Where a target drone's removable wing meets the fuselage, a rib inside the root fairing has to hold everything that the wing plugs into.

- Datum: leading edge of the root section, x aft and z up. Chord 316 mm.
- Joiner sleeve: 30 mm outside, at (66, 7).
- Incidence pin: 10 mm, at (226, 6). It slides in and out at every rigging.
- Steel tang: 20 × 6 mm, at (30, 5). Its wider head lies on the inboard side and holds the wing in.
- Electric socket: a rounded slot of 28 × 10 mm, at (140, 8).
- The fairing's inside narrows toward its closed outer end, to the wing section plus 0.3 mm.
- At 5 g each side passes about 410 N between wing and fuselage, mostly at the sleeve.
- Two per aircraft, 300 a year.

All four interfaces lie in one plane, and their spacing decides whether a wing fits. One laser-cut plate holds that spacing without a drilling jig. I use 6 mm birch plywood: 410 N on 30 × 6 mm of bearing is 2.3 MPa.

The sleeve's hole is 30.3 mm, for adhesive. It leaves only about 3 mm of wood above it and 5 mm below. That rim is slender, so the rib relies on being bonded flat to the fairing's closed end.

The pin's hole is 10.2 mm, close enough to hold the incidence and free enough to slide. The tang's slot is 20.4 × 6.4 mm; the tang's head cannot pass it and bears on the inboard face.

The outline is the wing section grown by 0.2 mm, so it enters the fairing's narrow end. It stops 14 mm short of the trailing edge, where the section is too thin to be of use.

CAD program (OpenSCAD, mm):

```openscad
// Stub rib, drawn flat: the section's x and z lie along the program's X and Y, its thickness along Z.

$fn = 96;
eps = 0.01;

ROOT_CHORD = 316;
WING_FOIL = [
    [[0, 0], [0.4, 1.1], [1.5, 2.2], [5, 4.2], [10, 6], [20, 7.9], [30, 8.5], [42, 8.4], [56, 7.4], [72, 5.3]],
    [[0, 0], [0.4, -1.1], [1.5, -2.1], [5, -3.4], [10, -4], [18, -4.2], [28, -3.9]],
];
SPAN_STEPS = 16;  // segments between two points of the section

PLUG_W = 28;
PLUG_T = 10;
SLEEVE_D = 30;
// x and z on the root section, from its leading edge
JOINER_AT = [66, 7];
PIN_AT = [226, 6];
TANG_AT = [30, 5];
PLUG_AT = [140, 8];
TANG_W = 20;
TANG_T = 6;
TANG_PLAY = 0.2;
PIN_D = 10;

STUB_RIB_T = 6;

function between(a, b, t) = a + (b - a) * t;
function unit(v) = v / norm(v);

// Length of a chain of points, up to point i.
function chain_length(p, i) = i == 0 ? 0 : chain_length(p, i - 1) + norm(p[i] - p[i - 1]);

// Derivatives of the cubic spline through p at parameters t, from its first and last ones.
function slopes(p, t, first, last, f = 0, i = 1) =
    i == len(p) - 1 ? [first - f * last, last] :
    let (
        a = t[i + 1] - t[i],
        b = t[i] - t[i - 1],
        d = 2 * (a + b) - a * f,
        r = 3 * (a / b * (p[i] - p[i - 1]) + b / a * (p[i + 1] - p[i])),
        rest = slopes(p, t, (r - a * first) / d, last, b / d, i + 1)
    )
    concat([first - f * rest[0]], rest);

// Point at u = 0..1 on a cubic from a to b, with end derivatives da and db.
function cubic(a, b, da, db, u) =
    a * (1 + 2 * u) * pow(1 - u, 2) + da * u * pow(1 - u, 2)
    + b * u * u * (3 - 2 * u) + db * u * u * (u - 1);

function spline(p, t, first, last) =
    let (m = slopes(p, t, first, last))
    concat(
        [for (i = [0 : len(p) - 2], k = [0 : SPAN_STEPS - 1])
            let (h = t[i + 1] - t[i])
            cubic(p[i], p[i + 1], m[i] * h, m[i + 1] * h, k / SPAN_STEPS)],
        [p[len(p) - 1]]
    );

// One side of a section, grown outward, from the leading edge to the cut at x = end.
function foil_side(side, chord, grow, end) =
    let (
        n = len(side),
        out = sign(side[1][1]) * grow,
        points = side * (chord / 100),
        tail = [chord, 0],
        last = unit(tail - points[n - 1]),
        ways = concat(
            [[0, sign(side[1][1])]],
            [for (i = [1 : n - 2])
                let (a = points[i] - points[i - 1], b = points[i + 1] - points[i])
                unit(unit(a) * norm(b) + unit(b) * norm(a))],
            [last]
        ),
        grown = [for (i = [0 : n - 1]) points[i] + [-ways[i][1], ways[i][0]] * out],
        corner = tail + [-last[1], last[0]] * out,
        steps = [for (i = [0 : n - 1]) chain_length(side, i)],
        first_way = ways[0] * norm(grown[1] - grown[0]) / steps[1],
        last_way = last * norm(grown[n - 1] - grown[n - 2]) / (steps[n - 1] - steps[n - 2]),
        p = grown[n - 1]
    )
    concat(
        spline(grown, steps, first_way, last_way),
        [between(p, corner, (end - p[0]) / (corner[0] - p[0]))]
    );

// A section in the XY plane, cut off at x = end.
module foil_face(foil, chord, grow, end) {
    upper = foil_side(foil[0], chord, grow, end);
    lower = foil_side(foil[1], chord, grow, end);
    polygon(concat(upper, [for (i = [len(lower) - 1 : -1 : 1]) lower[i]]));
}

module slot_overall(w, h) {
    hull()
        for (x = [-1, 1])
            translate([x * (w - h) / 2, 0])
                circle(d = h);
}

// Joiner sleeve, incidence pin, tang and connector, on the root section.
module root_holes() {
    translate(JOINER_AT)
        circle(d = SLEEVE_D + 0.3);
    translate(PIN_AT)
        circle(d = PIN_D + 0.2);
    translate(TANG_AT)
        square([TANG_W + 2 * TANG_PLAY, TANG_T + 2 * TANG_PLAY], center = true);
    translate(PLUG_AT)
        slot_overall(PLUG_W + 0.3, PLUG_T + 0.3);
}

difference() {
    linear_extrude(STUB_RIB_T)
        foil_face(WING_FOIL, ROOT_CHORD, 0.2, ROOT_CHORD - 14);
    translate([0, 0, -eps])
        linear_extrude(STUB_RIB_T + 2 * eps)
            root_holes();
}
```
